At the stern of an underwater robot a flat boom sticks out aft. Design the hood that goes on its end, holds a float and guides the tether.

- Boom: 48 mm wide, 6 mm thick. Four M4 threads on a rectangle of 40 × 32 mm (40 along the boom) are centred 30 mm from its end.
- Float: a foam disc, 94.8 mm diameter and 35 mm thick, glued in under the boom. Thruster jets cross below, so nothing may reach more than 50 mm under the boom's top.
- Tether: 3 mm, with an optical fibre that dislikes tight bends. It arrives from astern at changing angles. A 2 mm grip line takes its pull and runs beside it through the guide to an eye 86 mm forward of the screws' centre. The hood only guides it.
- If the tether pulls upward it must come free by itself; when slack it must stay in.
- A rubber ring of 7 mm cord and 90 mm bore protects the upper edge from knocks.
- 20 a year.

A thin drum, a slot for the boom and a flared, slit guide in one piece suit sintering in PA12; 20 a year would never repay a mould.

The drum is 100 mm across and 52 mm high, with a 2.5 mm wall and open below for the float. A slot in its forward wall lets it slide onto the boom, and four screws go down through the 10 mm top. It ends 42 mm below the boom's top. A groove round the upper edge seats the rubber ring.

The guide is 54 mm long and rises 13° toward the bow. Its bore widens from 8 mm in the middle to 14 mm at the forward end and 27 mm at the after end, with rounded lips. The forward curve turns the tether by only 12°; aft, where wider angles come, the same curve would bend it round a lip of 1.5 mm radius, far too tight for the fibre. The last 22 mm of the bore aft therefore flare on a radius of 30 mm, ten times the tether's diameter, in a guide 30 mm across at that end; this serves angles up to 45° from the guide's axis, but only where the tether clears the drum. If the guide began 44 mm ahead of the drum's after edge, a tether that hangs more than 17° below level would bend round the rubber ring, whose cord has a radius of only 3.5 mm. The guide therefore begins right above the ring, where a tether 45° below level clears the cord by 4 mm, and the web under it starts ahead of the ring's groove. The mouth's upper lip stands 3 mm abaft the ring, so it takes a knock from astern itself. The slit on top is 2.6 mm wide: a 3 mm tether squeezes out when pulled hard. A screw hole beside the middle of the guide, where the bore is narrowest, takes a rubber washer over the slit, to keep a slack tether in. Its boss ends 1 mm above the guide: at 4 mm, a 3 mm tether that works through the slit would slip out under the washer. Only the washer's soft edge lies over the slit, and a hard pull bends it up.

CAD program (CadQuery, mm):

```python
"""Stern fairing. A hood over the stern float, with the tether's fairlead on top; it slides onto the boom.

Sizes count from the middle of the drum's open lower rim, under the screws' centre: x forward, z up. The boom's top lies at z = 42.
"""

import math

import cadquery as cq

LEAD_IN = 0.5
CLEAR = {2: 2.4, 3: 3.4, 4: 4.5, 5: 5.5, 6: 6.6, 8: 8.5, 10: 10.2}
PILOT_D = 2.3
BOOM_HALF = 24
TAIL_T = 6
FAIRING_D = 100
FAIRING_H = 52
FAIRING_WALL = 2.5
FAIRING_TOP = 10
FAIRING_BOLTS = (40, 32)
BUFFER_D, BUFFER_CORD, BUFFER_SINK = 90, 7, 2  # the black ring round the fairing's top
FAIRLEAD_AT, FAIRLEAD_RISE, FAIRLEAD_L, FAIRLEAD_D = (-52, 0, 72), 13, 54, 18  # begins above the black ring, so that a hanging tether clears it
FAIRLEAD_THROAT, FAIRLEAD_MOUTH, FAIRLEAD_SLIT = 8, 14, 2.6  # flared to both ends; an upward pull draws the tether out through the slit
FLARE_D, FLARE_MOUTH, FLARE_L = 30, 27, 22  # the after end flares on a radius of 30, ten times the tether's diameter
LIP = 1.5
GATE_AT = (-10, 4.8, 27)  # the washer's seat, 1 above the guide: too low for the tether to slip out under it

FAIRLEAD = cq.Location(cq.Vector(*FAIRLEAD_AT), cq.Vector(0, 1, 0), 90 - FAIRLEAD_RISE)


def point(place, *xyz):
    return (place * cq.Location(cq.Vector(*xyz))).toTuple()[0]


def placed(body):
    return cq.Workplane(obj=body.val().moved(FAIRLEAD))


def flare(length, width):
    """Where the flare's arc meets its rounded lip (outward, along), and how far out the lip ends; all from the throat."""
    radius = (length**2 + width**2) / (2 * width)
    across = math.sqrt((radius - LIP) ** 2 - (length - LIP) ** 2)
    scale = radius / (radius - LIP)
    return radius - across * scale, (length - LIP) * scale, radius - across


r, mouth, throat = FAIRLEAD_MOUTH / 2, FLARE_MOUTH / 2, FAIRLEAD_THROAT / 2
fore_out, fore_along, fore_lip = flare(FAIRLEAD_L / 2, r - throat)
aft_out, aft_along, aft_lip = flare(FLARE_L, mouth - throat)
slit = cq.Workplane("XY", origin=(-FAIRLEAD_D / 2, 0, 0)).box(
    FAIRLEAD_D, FAIRLEAD_SLIT, FAIRLEAD_L, centered=(True, True, False)
)
way = (
    cq.Workplane("XZ")
    .moveTo(throat, FLARE_L)
    .lineTo(throat, FAIRLEAD_L / 2)
    .tangentArcPoint((throat + fore_out, FAIRLEAD_L / 2 + fore_along), relative=False)
    .tangentArcPoint((throat + fore_lip, FAIRLEAD_L), relative=False)
    .lineTo(FAIRLEAD_D / 2, FAIRLEAD_L)
    .lineTo(0, FAIRLEAD_L + 1)
    .lineTo(0, -1)
    .lineTo(FLARE_D / 2, 0)
    .lineTo(throat + aft_lip, 0)
    .tangentArcPoint((throat + aft_out, FLARE_L - aft_along), relative=False)
    .tangentArcPoint((throat, FLARE_L), relative=False)
    .close()
    .revolve(360, (0, 0), (0, 1))
    .union(slit)
)

fairlead = (
    cq.Workplane("XZ")
    .polyline([(0, 0), (FLARE_D / 2, 0), (FAIRLEAD_D / 2, FLARE_L), (FAIRLEAD_D / 2, FAIRLEAD_L), (0, FAIRLEAD_L)])
    .close()
    .revolve(360, (0, 0), (0, 1))
    .union(cq.Workplane("YZ", origin=GATE_AT).circle(3.3).extrude(9))
    .cut(cq.Workplane("YZ", origin=GATE_AT).circle(PILOT_D / 2).extrude(6))
)

start, end = point(FAIRLEAD, 0, 0, 10), point(FAIRLEAD, 0, 0, FAIRLEAD_L - 8)  # the web starts ahead of the ring's groove
web = (
    cq.Workplane("XZ")
    .polyline([(start[0], FAIRING_H - 1), (end[0], FAIRING_H - 1), (end[0], end[2]), (start[0], start[2])])
    .close()
    .extrude(5, both=True)
)

groove = (
    cq.Workplane("XZ")
    .moveTo((BUFFER_D + BUFFER_CORD) / 2, FAIRING_H - BUFFER_SINK)
    .circle(BUFFER_CORD / 2)
    .revolve(360, (0, 0), (0, 1))
)
boom = cq.Workplane("XY", origin=(FAIRING_D / 2, 0, FAIRING_H - FAIRING_TOP - TAIL_T - LEAD_IN)).box(
    FAIRING_D / 2, 2 * BOOM_HALF + 1, TAIL_T + LEAD_IN, centered=(True, True, False)
)

part = (
    cq.Workplane("XY")
    .circle(FAIRING_D / 2)
    .extrude(FAIRING_H)
    .faces("<Z")
    .workplane(origin=(0, 0, 0))
    .hole(FAIRING_D - 2 * FAIRING_WALL, FAIRING_H - FAIRING_TOP)
    .faces(">Z")
    .workplane(origin=(0, 0, FAIRING_H))
    .rarray(*FAIRING_BOLTS, 2, 2)
    .hole(CLEAR[4])
    .cut(groove)
    .cut(boom)
    .union(web)
    .union(placed(fairlead))
    .cut(placed(way))
)

result = part
```
